- Forms the back, both sides and the side edges of the front opening of a wall-mount control enclosure. Two separate end walls close it.
- Outside size: 406.4 x 406.4 mm, with the front face 203.2 mm from the back.
- Datum: middle of the back, outer face. The door's centreline is 19.5 mm toward the hinge side.
- The door's 12 mm wide gasket lies from 164.5 to 176.5 mm either side of that centreline and seals 223.2 mm from the back. The door's skirt starts at 178.5 mm.
- A 312 mm wide mounting plate must pass through, with finger room.
- Clamp screws stand 190 mm from the datum on the side away from the hinge. Each clamp pulls 125 N on the front.
- The end walls form the opening's other two edges, 169 mm from the datum.
- Dust and dripping oil; 3,000 a year.

Oil must run past the opening, so the seal stands on a collar 20 mm above the front face, with its crest turned outward. I fold it all from one laser-cut blank of 2 mm DC01, which leaves no seams between the back and the sides. There are eight bends, all at 2 mm inside radius; the six small front ones come first and the two deep ones last.

The opening's edges lie 165.5 mm either side of the door's centreline, which gives the plate 9.5 mm a side. The crest reaches 9 mm out, to 174.5 mm, so the gasket overlaps its edge by 2 mm and the skirt clears it by 4 mm. The offset leaves a front flange 57 mm wide for the clamps and 18 mm on the hinge side.

The front flanges are mitred to meet those of the end walls. Collar and crest stop 173 mm from the middle, where the end walls' own crests close the corners. Powder coat follows welding.

The model, in FreeCAD:

```python
"""Wrapper."""

import FreeCAD as App
import Part
from FreeCAD import Vector

SIDE, DEPTH = 406.4, 203.2
T = 2
BEND_R = 2
CORNER = BEND_R + T
HALF = SIDE / 2
OPEN_L, OPEN_W, OPEN_Y = 338, 331, 19.5  # clear opening, set over toward the hinge; its crest lies under the gasket
OPEN_X, OPEN_FRONT, OPEN_BACK = OPEN_L / 2, OPEN_Y - OPEN_W / 2, OPEN_Y + OPEN_W / 2
LIP_H, CREST = 20, 9  # collar round the opening and its out-turned edge


def rim(edge):
    """Middle line of front flange, collar and crest, from the wall to this edge of the opening."""
    s = 1 if edge > 0 else -1
    flange, crest = DEPTH - T / 2, DEPTH + LIP_H - T / 2
    return [(s * (HALF - T / 2), flange), (edge + s * T / 2, flange), (edge + s * T / 2, crest), (edge + s * CREST, crest)]


def both_sides(half):
    return [(-x, y) for x, y in reversed(half)] + half


WRAPPER_LINE = rim(OPEN_FRONT)[::-1] + both_sides([(HALF - T / 2, T / 2)]) + rim(OPEN_BACK)


def bent(line, t=T, r=BEND_R):
    """Section of a sheet that is bent at the corners of its middle line."""
    points = [Vector(-HALF, y, z) for y, z in line]
    ways = [(b - a).normalize() for a, b in zip(points, points[1:])]
    normal = Vector(1, 0, 0)
    radius = r + t / 2

    def side(offset):
        """Edges of one face of the sheet, with square bends."""
        edges = []
        start = points[0] + normal.cross(ways[0]) * offset
        for corner, u, v in zip(points[1:], ways, ways[1:]):
            centre = corner + (v - u) * radius
            a = corner - u * radius + normal.cross(u) * offset
            b = corner + v * radius + normal.cross(v) * offset
            middle = centre + (u - v).normalize() * a.distanceToPoint(centre)
            edges += [Part.LineSegment(start, a).toShape(), Part.Arc(a, middle, b).toShape()]
            start = b
        end = points[-1] + normal.cross(ways[-1]) * offset
        edges.append(Part.LineSegment(start, end).toShape())
        return edges

    left, right = side(t / 2), side(-t / 2)
    first = Part.LineSegment(right[0].Vertexes[0].Point, left[0].Vertexes[0].Point).toShape()
    last = Part.LineSegment(left[-1].Vertexes[-1].Point, right[-1].Vertexes[-1].Point).toShape()
    return Part.Face(Part.Wire(left + [last] + right[::-1] + [first]))


tip, lip = HALF - CORNER, OPEN_X + CORNER
wrapper = bent(WRAPPER_LINE).extrude(Vector(SIDE, 0, 0))

# mitres of the front flanges
outline = [(HALF, -tip), (HALF, tip), (tip, tip), (lip, OPEN_BACK + CORNER), (lip, OPEN_FRONT - CORNER), (tip, -tip)]
corners = [Vector(x, y, DEPTH - T) for x, y in outline]
mitre = Part.Face(Part.makePolygon(corners + corners[:1])).extrude(Vector(0, 0, T))
wrapper = wrapper.cut([mitre, mitre.mirror(Vector(0, 0, 0), Vector(1, 0, 0))])

# ends of the lips
ends = [Part.makeBox(HALF - lip, SIDE, LIP_H, Vector(x, -HALF, DEPTH)) for x in (-HALF, lip)]
wrapper = wrapper.cut(ends).removeSplitter()

result = wrapper
Part.show(result)
```
